The outside of this servo motor can reach about 114 °C, and a fitter must be warned before touching it. We need the blank for a hot-surface warning, 8,000 a year; the print comes later.

It goes on the side of the rear housing, a painted surface that is crowned upright to a radius of about 134 mm. The free field is 41 mm long. It runs from 11 mm below the shaft's axis, where another label ends, to 32 mm above it. The motor is hosed down, and the sign must be recognisable by its outline from arm's length.

A warning sign is known by its triangle, so the blank is an equilateral one with 25 mm sides. Point up, it takes about half the field's height and stays clear of the label below.

It is die cut from 0.2 mm PET film. Film that thin follows the 134 mm crown without springing back much, and it does not soak up water as paper would. The corners are rounded to 1.5 mm, since a sharp tip is the first place to lift under a water jet.

Adhesive holds it. Whether that bond lasts at 114 °C under hosing has to be tested on the painted surface.

CAD program (build123d, mm):

```python
"""Heat label, drawn bent as it lies on the crown.

The origin is the triangle's centre on the glued face, 7.5 mm above the shaft's axis; y points up and z out from the housing.
"""

from math import cos, radians, sin, sqrt
from build123d import *

MOUNT_CIRCLE = 115
MOUNT_XY = MOUNT_CIRCLE / 2 * cos(radians(45))
BODY = 98.5
SHOULDER = 45.2
RELIEF_R = 8
TOP, LEDGE = BODY / 2, MOUNT_XY - RELIEF_R
CROWN_R = (LEDGE ** 2 + (TOP - SHOULDER) ** 2) / (2 * (TOP - SHOULDER))
FOIL = 0.2
HEAT_LABEL = 25


def polar(radius, angle):
    return radius * cos(radians(angle)), radius * sin(radians(angle))


def outline(*corners):
    """A closed outline through (x, y) or (x, y, corner radius)."""
    with BuildSketch() as sketch:
        Polygon(*[c[:2] for c in corners], align=None)
        for x, y, radius in (c for c in corners if len(c) > 2):
            fillet(sketch.vertices().sort_by_distance((x, y, 0))[0], radius)
    return sketch.sketch


def heat_outline():
    return [(*polar(HEAT_LABEL / sqrt(3), a), 1.5) for a in (90, 210, 330)]


shape = outline(*heat_outline())

with BuildPart() as label:
    extrude(shape, amount=5, both=True)
    with BuildSketch(Plane.YZ):
        with Locations((0, -CROWN_R)):
            Circle(CROWN_R + FOIL)
            Circle(CROWN_R, mode=Mode.SUBTRACT)
    extrude(amount=50, both=True, mode=Mode.INTERSECT)

result = label.part
```
